Two floats lie side by side on an underwater vehicle's deck, under a hood, at 300 m (3 MPa); each must lift 14 N in fresh water. From the deck's top at the vehicle's centre (x out, y along): a housing with 114.3 mm flanges runs along y, its axis 6 below the deck's top. The hood leaves 45 of height beyond x = 112 and 68 within x = 80, and slopes in to y = ±220 and ±205 at those heights. Side plates stand at x = 180, with handles needing finger room 22 deep and 100 long, centred on y = 0. Under each handle a cleat, 16 high with its screws, lies on the deck from x = 160 to the plate and from y = -38 to 38. Thrusters 97 across stand at (131, ±150), and 10 mm posts at (140, ±66) and (122, ±209). Housing clamps, 25 wide and 64 in radius, sit at y = ±75, their ears and bolts 11 high out to x = 84. Brackets 15 high reach x = 86 at y = 129 to 144, and screw heads 2 high lie within 13 of (98, ±196). A tether bridge 30 wide crosses at y = 186, with legs at x = 56 and feet, 12 high with their bolts, to x = 80. 100 a year.

Ordinary foam would crush at 3 MPa, so this is rigid subsea foam of 250 kg/m³. About 2.14 litres remain after all the cut-outs, and 2.14 × 0.75 = 1.6 kg gives 15.7 N.

To get that volume the block fills the hood to 0.3 mm below its roof, and is 178.5 wide and 436 long. A tunnel of 58 radius clears the housing's flanges by 0.85. The thruster wells have a radius of 51, which leaves 2.5 round each nozzle, and the post holes are 10.5. Pockets from below clear clamps, brackets, bolts and feet, and the inner corners stop at y = 170 to pass the bridge. The finger room is cut right through, so it clears the cleats too, by 2.

Bridge and brackets stand at one end only, but I cut both ends alike. That gives away a little lift, and one routed shape then serves both sides, turned round. Everything opens downward or straight through, so the float drops on from above and the posts keep it in place.

The model, in build123d:

```python
"""Float. z counts from the vehicle's underside; the deck's top is at z = 216."""

from build123d import *

SIDES = (1, -1)
CORNERS = [(1, -1), (-1, -1), (1, 1), (-1, 1)]
BASE = (Align.CENTER, Align.CENTER, Align.MIN)


def mirrored(half):
    """A closed outline from its right half."""
    return half + [(-x, *rest) for x, *rest in reversed(half) if x]


def four(x, y):
    return [(sx * x, sy * y) for sx, sy in CORNERS]


LENGTH, WIDTH, HEIGHT = 520, 390, 290
SIDE_T = 15
PANEL_T = 12
INSIDE = WIDTH / 2 - SIDE_T
AXIS_Z = 210
DECK_LOW, DECK_TOP = AXIS_Z - PANEL_T / 2, AXIS_Z + PANEL_T / 2
WELL_THROAT = 56
PAD_R = 49
LEVEL_AT = (98, 196, DECK_LOW - PAD_R)
UPRIGHT_AT = (INSIDE - PAD_R, 150, 262)
CLAMP_Y = 75
FAIRING_WALL = 2
SHOULDER, CROWN = (112, 263), (80, 286)
SHOULDER_ROUND = 20
CROWN_ROUND = 12
WELL_R = 51
GRIP = (22, 100, 12)
FLOAT_POST, BOW_POST = (140, 66), (122, 209)
POSTS = four(*FLOAT_POST) + four(*BOW_POST)
POST_R = 5
FLOAT_X, FLOAT_Y, FLOAT_GAP, TUNNEL_R = (0.5, 179), 218, 0.3, 58
FLOAT_END = [(FLOAT_X[1], FLOAT_Y), (120, FLOAT_Y), (84, 202, 10), (62, 202), (62, 170, 8.5), (FLOAT_X[0], 170)]  # inside the fairing's brow and round the bridge
FLOAT_POCKETS = [(CLAMP_Y, 30, 68, 275), (CLAMP_Y, 30, 88, 231), (136, 30, 88, 233), (186, 34, 84, 230), (LEVEL_AT[1], 26, 112, 219)]
FLOAT_POCKET_ROUND = 6


def outline(corners, plane=Plane.XY):
    """A sketch through corners (x, y) or (x, y, radius)."""
    with BuildSketch(plane) as sketch:
        Polygon(*[c[:2] for c in corners], align=None)
        for x, y, radius in (c for c in corners if len(c) == 3):
            fillet(sketch.vertices().sort_by_distance((x, y, 0))[0], radius)
    return sketch.sketch


def rod(radius, z0, z1, spots=((0, 0),), mode=Mode.ADD):
    with Locations(*[(x, y, min(z0, z1)) for x, y in spots]):
        Cylinder(radius, abs(z1 - z0), align=BASE, mode=mode)


def holes(d, z0, z1, spots=((0, 0),)):
    rod(d / 2, z0, z1, spots, Mode.SUBTRACT)


def wells(radius, corners):
    """Openings round the vertical thrusters, each with a throat to the side plate."""
    with BuildSketch() as sketch:
        for sx, sy in corners:
            with Locations((sx * UPRIGHT_AT[0], sy * UPRIGHT_AT[1])):
                Circle(radius)
                with Locations((sx * 30, 0)):
                    Rectangle(60, WELL_THROAT)
    return sketch.sketch


def grips(sides):
    with BuildSketch() as sketch:
        with Locations(*[(s * INSIDE, 0) for s in sides]):
            RectangleRounded(2 * GRIP[0], GRIP[1], GRIP[2])
    return sketch.sketch


def hood_section(inset, low, reach):
    """The fairing's cross-section, set in from its outer face, from z = low and out to x = reach."""
    run, rise = SHOULDER[0] - CROWN[0], CROWN[1] - SHOULDER[1]
    shift = inset * rise / (run + (run**2 + rise**2) ** 0.5)
    return mirrored([(reach, low), (reach, SHOULDER[1] - inset), (SHOULDER[0] - shift, SHOULDER[1] - inset, SHOULDER_ROUND + inset),
                     (CROWN[0] - shift, CROWN[1] - inset, CROWN_ROUND - inset)])


def float_shape():
    with BuildSketch() as shape:
        add(outline(FLOAT_END + [(x, -y, *rest) for x, y, *rest in reversed(FLOAT_END)]))
        add(wells(WELL_R, [(1, 1), (1, -1)]), mode=Mode.SUBTRACT)
        add(grips([1]), mode=Mode.SUBTRACT)
    return shape.sketch


def float_section():
    with BuildSketch(Plane.XZ) as shape:
        add(outline(hood_section(FAIRING_WALL + FLOAT_GAP, DECK_TOP, INSIDE)))
        with Locations((0, AXIS_Z)):
            Circle(TUNNEL_R, mode=Mode.SUBTRACT)
    return shape.sketch


with BuildPart() as foam:
    extrude(float_section(), LENGTH / 2, both=True)
    extrude(float_shape(), HEIGHT, mode=Mode.INTERSECT)
    for y, wide, reach, top in FLOAT_POCKETS:
        with BuildSketch(Plane.XY.offset(DECK_TOP)):
            with Locations(*[(0, s * y) for s in SIDES]):
                RectangleRounded(2 * reach, wide, FLOAT_POCKET_ROUND)
        extrude(amount=top - DECK_TOP, mode=Mode.SUBTRACT)
    holes(2 * POST_R + 0.5, DECK_TOP, HEIGHT, POSTS)

result = foam.part
```
